On a lift shaft, something must hold a cam against its shoulder. A retaining ring sits further out, and this part fills the distance.

- Distance from the cam's outer face to the ring: 24 mm.
- Shaft: 25 mm, with a key 8 wide that stands 3 mm proud along the first 22 mm from the cam.
- A pin head of 20 mm diameter moves up and down beside the cam. It reaches 1.5 mm past the cam's outer face, and its axis comes within 34 mm of the shaft's.
- Load: light end thrust only; it passes on no torque.
- It turns with the shaft, half a turn at a time.
- Demand: 600 a year, in a dry store.

Only thrust passes through, so free-cutting steel is strong enough, and it turns quickly. The sleeve is 24 mm long with a 25 mm bore.

The key runs under most of it, so a keyway goes right through: 8 wide and 3.3 deep, which clears the key's 3 mm. Broaching it through is simpler than stopping it 2 mm short.

The outside is 42 mm, which leaves about 5 mm of metal over the keyway. The passing pin head comes within 24 mm of the shaft's axis, only 3 mm from that diameter. So the end by the cam is turned down to 35 mm for 3.5 mm of its length, then widens in a cone. This gives 6.5 mm of air where the pin head reaches in, and still leaves 1.2 mm at the keyway's corners.

CAD program (CadQuery, mm):

```python
"""Cam spacer."""

import cadquery as cq

KEY = {20: (6, 6, 3.5, 2.8), 25: (8, 7, 4, 3.3), 30: (8, 7, 4, 3.3)}  # DIN 6885: width, height, depth in shaft, depth in hub
LEAD = 0.5
CAM_X = 59
CAM_W = 16
SEAT_D = 25
SEAT_END = 99
LIFT_HUB_D = 42


def turned(*profile):
    """A solid of revolution about z through (diameter, z)."""
    return (
        cq.Workplane("XZ")
        .polyline([(d / 2, z) for d, z in profile])
        .close()
        .revolve(360, (0, 0, 0), (0, 1, 0))
    )


def cut_keyway(body, d):
    keyway = cq.Workplane("XY").box(d / 2 + KEY[d][3], KEY[d][0], 400, centered=(False, True, True))
    return body.cut(keyway)


def bore(d, low, high):
    """Profile of a bore with a lead-in at each end, from its top down."""
    return [(d + 2 * LEAD, high), (d, high - LEAD), (d, low + LEAD), (d + 2 * LEAD, low)]


LIFT_HUB_L = SEAT_END - CAM_X - CAM_W
LIFT_HUB_BACK = [(LIFT_HUB_D - 7, 0), (LIFT_HUB_D - 7, 3.5), (LIFT_HUB_D, 7)]  # clears the cam roller's pin
LIFT_HUB_FRONT = [(LIFT_HUB_D, LIFT_HUB_L - LEAD), (LIFT_HUB_D - 2 * LEAD, LIFT_HUB_L)]

spacer = turned(*LIFT_HUB_BACK, *LIFT_HUB_FRONT, *bore(SEAT_D, 0, LIFT_HUB_L))
spacer = cut_keyway(spacer, SEAT_D)

result = spacer
```
